A small robot for schools is switched on at its tail. This piece passes the fingertip's push to a latching switch inside. Heights are from the top of the switch's plunger at rest.
- The plunger is 2 x 3 mm in section, with the 3 mm across the robot, and moves down 2 mm. The switch's body, 7 x 7 mm, begins 5 mm below the plunger's top.
- The robot's shell lies above, with a round hole 7 mm across over the plunger. Round the hole is a dish whose lowest point would be at 5.3 mm; the shell slopes down toward the tail, so its underside at the hole's edge is at about 4 mm in front, 2 mm at the sides and -1 mm behind.
- A fingertip in the dish must be able to press the switch home.
- The button must not fall out when the robot is turned over or a pupil picks at it.
- Worst push: 50 N.
- 1,000 a year.

The stroke sets the height. The top stands 7.4 mm above the plunger's end, so after 2 mm of travel it is still 0.1 mm above the dish's lowest point and the finger has pressed the switch home.

The stem is 5.8 mm across at the top, which leaves over half a millimetre a side in the hole, so it does not rub. Its upper edge is rounded by 2.2 mm for the fingertip.

At the foot a pocket 2.6 mm deep, 0.06 mm tight, grips the plunger. Two ears make the foot 9.4 mm wide. They cannot pass the 7 mm hole, so a button pulled off its plunger stays in the robot. They lie across the robot with their tops at -0.4 mm, and at rest clear the sloping shell by about 1 mm.

The piece is moulded in ABS. A 1.7 mm core runs up the stem and keeps the thick middle from sinking. Round it, 3.0 mm² of the pocket's floor bears on the plunger, and 50 N makes 17 MPa there, well within ABS.

The part in FreeCAD (millimetres):

```python
"""Power button. z = 0 is the button's top; the top of the switch's plunger, from which the brief measures, is at z = -7.4."""

import math

import FreeCAD as App
import Part
from FreeCAD import Vector

DRAFT = 0.75
BUTTON_D = 6
BUTTON_TOP = 60.5
SWITCH_HIGH = 12
PLUNGER = (3, 2)
PLUNGER_GRIP = 2.6
BOARD_Z = 39.5
BOARD = 1.6
BOARD_TOP = BOARD_Z + BOARD


def boss(d, tip, root, draft=DRAFT):
    """Round boss or cored pocket: d across at the tip, with draft toward the root."""
    high = tip - root
    return Part.makeCone(d / 2 + high * math.tan(math.radians(draft)), d / 2, high, Vector(0, 0, root))


def rib(xs, ys, tip, root, draft=DRAFT):
    """A rib, block or cored pocket: xs by ys at the root, with draft toward the tip."""
    wires = []
    for z in (root, tip):
        inset = (z - root) * math.tan(math.radians(draft))
        x0, x1 = xs[0] + inset, xs[1] - inset
        y0, y1 = ys[0] + inset, ys[1] - inset
        wires.append(Part.makePolygon([
            Vector(x0, y0, z), Vector(x1, y0, z), Vector(x1, y1, z), Vector(x0, y1, z), Vector(x0, y0, z),
        ]))
    return Part.makeLoft(wires, True, True)


def make_power_button():
    seat = BOARD_TOP + SWITCH_HIGH - BUTTON_TOP
    foot = seat - PLUNGER_GRIP
    button = boss(BUTTON_D - 0.2, 0, foot)
    button = button.makeFillet(2.2, [e for e in button.Edges if e.CenterOfMass.z > -0.01])
    ears = rib((-BUTTON_D / 2 - 1.7, BUTTON_D / 2 + 1.7), (-1.2, 1.2), foot + 2.2, foot)  # ears that keep it under the shell
    button = button.fuse(ears).removeSplitter()
    # takes the 2 x 3 plunger of a 7 mm push switch
    length, width = (size - 0.06 for size in PLUNGER)
    button = button.cut(Part.makeBox(length, width, PLUNGER_GRIP, Vector(-length / 2, -width / 2, foot)))
    return button.cut(boss(1.7, -1.8, seat - 0.1))


result = make_power_button()
Part.show(result)
```
